Hold an infrared barrier sensor above the nose of a small indoor robot. The sensor is a plastic barrel threaded M18 x 1, with two ring nuts 24.5 mm in diameter and 8 mm long. It should look forward and 5 degrees up from the deck.

The deck is flat and has two M3 clearance holes, 14 mm apart across the robot. Midway between them, on the deck's top face, is the datum. Nuts 2.4 mm high go on these screws above your part, beneath the rear of the sensor, and must stay clear of it. Nothing may rise more than 38 mm above the deck.

When the robot runs into something, the sensor takes 30 N straight back along its axis. Mass counts at the nose. 600 a year; no mould for this one.

A single bent strip gives both the foot and the tilted upright. I cut it by laser from 2.5 mm clear acrylic, which is light and needs no paint, then heat it along a line and bend it through 95 degrees. That sets the 5 degrees of tilt.

The sensor's hole is 18.4 mm, its centre 13.6 mm above the bend. A ring nut's radius is 12.25 mm, so the nut clears the bend by 1.35 mm and passes over the screws' nuts. The upright is 25 mm wide, just more than the ring nuts, and its rounded top ends 32 mm above the deck.

A 30 N knock acts about 17.5 mm above the foot's middle and gives 530 N mm. Between the two 3.4 mm screw holes and the edges 18.2 mm of width is left, so the stress is 28 MPa, against 65 at break. The foot runs 6 mm behind the screws, where it presses on the deck during such a knock.

CAD program (CadQuery, mm):

```python
"""Sensor bracket."""

import cadquery as cq

M3_CLEAR = 3.4
STAND_SCREW_X = 7
STAND_T, STAND_R, STAND_W, STAND_HEEL, STAND_TOE = 2.5, 2.5, 25, 6, 4.8
STAND_RISE, STAND_LEAN, STAND_HOLE, STAND_CROWN, STAND_CORNER = 13.6, 5, 18.4, 13, 8.5
UPRIGHT = cq.Location((0, -STAND_TOE, STAND_T + STAND_R), (90 - STAND_LEAN, 0, 0)) * cq.Location(
    (0, STAND_RISE, STAND_R)
)


def stand_foot_outline():
    return (
        cq.Sketch()
        .push([(0, (STAND_HEEL - STAND_TOE) / 2)])
        .rect(STAND_W, STAND_HEEL + STAND_TOE)
        .reset()
        .vertices(">Y")
        .fillet(1)
        .reset()
        .push([(-STAND_SCREW_X, 0), (STAND_SCREW_X, 0)])
        .circle(M3_CLEAR / 2, mode="s")
        .reset()
    )


def stand_upright_outline():
    return (
        cq.Sketch()
        .push([(0, (STAND_CROWN - STAND_RISE) / 2)])
        .rect(STAND_W, STAND_CROWN + STAND_RISE)
        .reset()
        .vertices(">Y")
        .fillet(STAND_CORNER)
        .reset()
        .circle(STAND_HOLE / 2, mode="s")
    )


foot = cq.Workplane("XY").placeSketch(stand_foot_outline()).extrude(STAND_T)
bend = (
    cq.Workplane("XZ", origin=(0, -STAND_TOE, 0))
    .center(0, 0)
    .moveTo(0, STAND_T / 2)
    .rect(STAND_W, STAND_T)
    .revolve(90 + STAND_LEAN, (0, STAND_T + STAND_R, 0), (-1, STAND_T + STAND_R, 0))
)
upright = cq.Workplane(cq.Plane(UPRIGHT)).placeSketch(stand_upright_outline()).extrude(STAND_T)

result = foot.union(bend).union(upright)
```
